This holder hangs a drone's battery rails from a 2 mm plate. Take the middle of its seat as zero, z up and y along the rails.

- Two M3 screws come through the plate at x = ±3.8 and reach 4 mm past it.
- Two 10 mm rails run at x = ±17, z = −11. Each sits in a bought rubber ring made for a 14 mm eye in a 3 mm wall.
- Another plate faces the seat at z = −22.
- A neighbouring holder begins at y = 5.5, and near x = 0 already at y = 2.5 below z = −11.
- A hard landing pulls the rails down with 120 N in all.
- The screws come out at service.
- 600 a year, with no money for a mould.

With no mould to pay for, PA12 powder printing suits 600 a year. I lay the eyes flat in the layers, so the pull runs along the layers and not across them.

The rubber rings fix a 3 mm web with 14 mm eyes. Round each eye I leave 3 mm, which makes a 20 mm ring end. It reaches down to z = −21, 1 mm short of the facing plate. Each eye takes 60 N. Its outer wall is 3 × 3 mm, and its inner side runs on into the web; if the outer wall takes half, it sees 3.3 MPa in tension. Bending adds to that, but the nylon has plenty in hand.

A 3 mm web can't hold screws, so a 15 × 9 mm boss stands in the middle. It takes two 4 mm holes, 6 mm deep, for melted-in brass inserts that bear repeated screwing. The boss is 10 mm tall and ends at z = −10, 1 mm above the neighbour's space. A boss down to z = −11, level with the rails, would leave no gap: it reaches y = 4.5 and the neighbour starts at y = 2.5, so a print 0.3 mm too tall would make them touch and bypass the rubber. Now such a print still clears by 0.7 mm, and 4 mm of nylon lies under the holes.

The part in build123d (millimetres):

```python
"""Rail hanger. Its seat is z = 0; two rubber-lined eyes hang below."""

from build123d import *

SIDES = (1, -1)
INSERT_D, INSERT_L = 4, 4
RAIL_X = 17
RAIL_DROP = 11
HANGER_T, HANGER_RING, HANGER_BOSS, HANGER_BOLT = 3, 20, (15, 9), 3.8
RING_HOLE = 14
BOSS_GAP = 1  # from the boss down to the neighbour's space, which begins level with the rails

with BuildPart() as hanger:
    with BuildSketch(Plane.XZ):
        with Locations((0, -RAIL_DROP)):
            SlotCenterToCenter(2 * RAIL_X, HANGER_RING)
        Rectangle(2 * RAIL_X + HANGER_RING, RAIL_DROP, align=(Align.CENTER, Align.MAX))
        with Locations(*[(side * RAIL_X, -RAIL_DROP) for side in SIDES]):
            Circle(RING_HOLE / 2, mode=Mode.SUBTRACT)
    extrude(amount=HANGER_T / 2, both=True)
    with BuildSketch():
        RectangleRounded(*HANGER_BOSS, 3)
    extrude(amount=BOSS_GAP - RAIL_DROP)
    with GridLocations(2 * HANGER_BOLT, 0, 2, 1):
        Hole(INSERT_D / 2, INSERT_L + 2)

result = hanger.part
```
